Four posts carry the load deck of a small transport vehicle.

1. Each stands on a 3 mm steel roof, 73 mm above the floor, over an 8.4 mm hole. A castor plate lies flat against the roof's underside.
2. Its top meets the underside of a deck rib 30 mm wide, 165.5 mm above the floor.
3. Customers fix their racks with M6 screws from above. These pass through 19.5 mm of deck and rib and end in the post.
4. The worst post sees 450 N down, and 30 N sideways in an emergency stop.
5. Nuts on the roof leave a radius of 13 mm round the post's axis.
6. The post becomes part of the painted steel chassis and is never removed. The vehicle works indoors. We need 800 a year.

A round post with a thread in its end is lathe work, and S235 welds to the steel roof and takes the same paint. The two faces set the length at 92.5 mm.

I choose 20 mm bar. It stays inside the 13 mm radius, bears fully on the 30 mm rib and leaves a ring for the weld. Strength is not the issue: 450 N on the 286 mm² round the thread is 1.6 MPa, and 30 N at the top bends the foot with 2.8 N·m, or about 3.5 MPa.

A spigot 8 mm across centres the post in its hole while it is welded. It is 2.5 mm long, so it stops short of the roof's underside and the castor plate stays flat. The M6 thread is 15 mm deep, two and a half diameters, and is drilled 3 mm deeper for the tap. Small chamfers ease the spigot and the top edge.

CAD program (build123d, mm):

```python
"""Deck post. Its foot stands on the roof at z = 0, which is 73 mm above the floor."""

from build123d import *

SKIN = 1.5  # covers, small steel brackets
FRAME = 3  # chassis
PITCH = {3: 0.5, 4: 0.7, 5: 0.8, 6: 1, 8: 1.25, 10: 1.5}
TAP_DRILL = {3: 2.5, 4: 3.3, 5: 4.2, 6: 5, 8: 6.8}
LEAD_IN = 0.5
DECK = 185
DECK_RIB_H = 18
DECK_RIB_Z = DECK - SKIN - DECK_RIB_H
CASTOR_H = 70
HOUSING_TOP = CASTOR_H + FRAME
POST_D, POST_SPIGOT, POST_SPIGOT_L, POST_THREAD = 20, 8, 2.5, 15
POST_H = DECK_RIB_Z - HOUSING_TOP


def half_section(points):
    """Radius and height of a round piece, to be revolved about z."""
    with BuildSketch(Plane.XZ) as section:
        Polygon(*points, align=None)
    return section.sketch


def tapped(d, depth):
    """A blind metric thread, drilled three pitches deeper."""
    Hole(d / 2, depth)
    Hole(TAP_DRILL[d] / 2, depth + 3 * PITCH[d])


r, spigot = POST_D / 2, POST_SPIGOT / 2
with BuildPart() as post:
    revolve(half_section([(0, -POST_SPIGOT_L), (spigot - LEAD_IN, -POST_SPIGOT_L), (spigot, LEAD_IN - POST_SPIGOT_L), (spigot, 0), (r, 0), (r, POST_H - LEAD_IN), (r - LEAD_IN, POST_H), (0, POST_H)]), Axis.Z)
    with Locations((0, 0, POST_H)):
        tapped(6, POST_THREAD)

result = post.part
```
